A pin is needed for the rocking rear axle of a hospital robot. It joins the rocker to two fixed cheeks and lets it swing 3° each way.

Measured along the pin from the outer face of the first cheek:
- first cheek from 0 to 4.76 mm, second from 34.76 to 39.52 mm, each with a 12 mm hole;
- between them a block with two bronze bushes, each 12 mm long, bore 12.02 mm, 29.4 mm over their flanges.

Requirements:
- Carry the robot's whole 608 N when it tips back, doubled for shock: 1,220 N across the pin.
- Go in and come out from one side, for service.
- Stay put without any clamping of the cheeks, which would bind the rocker.
- Resist disinfectant without a coating that could wear off.
- Yearly need: 20.

Half the load, 610 N, passes from each bush to its cheek over a lever of about 8.7 mm. That bends the pin with 5.3 N m, or 31 MPa in a 12 mm round. The bushes see 1,220 / (2 × 12 × 12) = 4.2 MPa. Strength is ample, so the holes set the diameter.

I turn it from 303 stainless, which cuts freely and needs no plating. The shank is 11.96 mm, a running fit in both bushes and cheeks. A head of 18 × 3 mm stops it on one side. On the other a groove, 9 mm in diameter and 1.3 mm wide, takes a snap-on clip.

The groove starts 40.32 mm from the head, 0.8 mm beyond the second cheek. The cheeks are therefore never squeezed, and the thin section lies outside the loaded length. A 0.5 mm chamfer leads the pin through the bushes.

The part in build123d (millimetres):

```python
"""Pivot pin."""

from build123d import *

PLATE = 4.76
GRID = 30
RUNNING_FIT = -0.04
LEAD_IN = 0.5
PIVOT_D = 12
PIN_HEAD, PIN_GROOVE = (18, 3), (9, 1.3)  # groove for a DIN 6799 clip
PIN_GRIP = GRID + 2 * PLATE + 0.8
PIN_LEN = PIN_GRIP + 4


def half_section(*points):
    """The outline (radius, z) of a round piece."""
    with BuildSketch(Plane.XZ) as section:
        Polygon(*points, align=None)
    return section.sketch


head, r, c = PIN_HEAD[0] / 2, (PIVOT_D + RUNNING_FIT) / 2, LEAD_IN
with BuildPart() as pin:
    revolve(half_section((0, -PIN_HEAD[1]), (head, -PIN_HEAD[1]), (head, 0), (r, 0), (r, PIN_GRIP), (PIN_GROOVE[0] / 2, PIN_GRIP),
                         (PIN_GROOVE[0] / 2, PIN_GRIP + PIN_GROOVE[1]), (r, PIN_GRIP + PIN_GROOVE[1]), (r, PIN_LEN - c), (r - c, PIN_LEN), (0, PIN_LEN)), Axis.Z)

result = pin.part
```
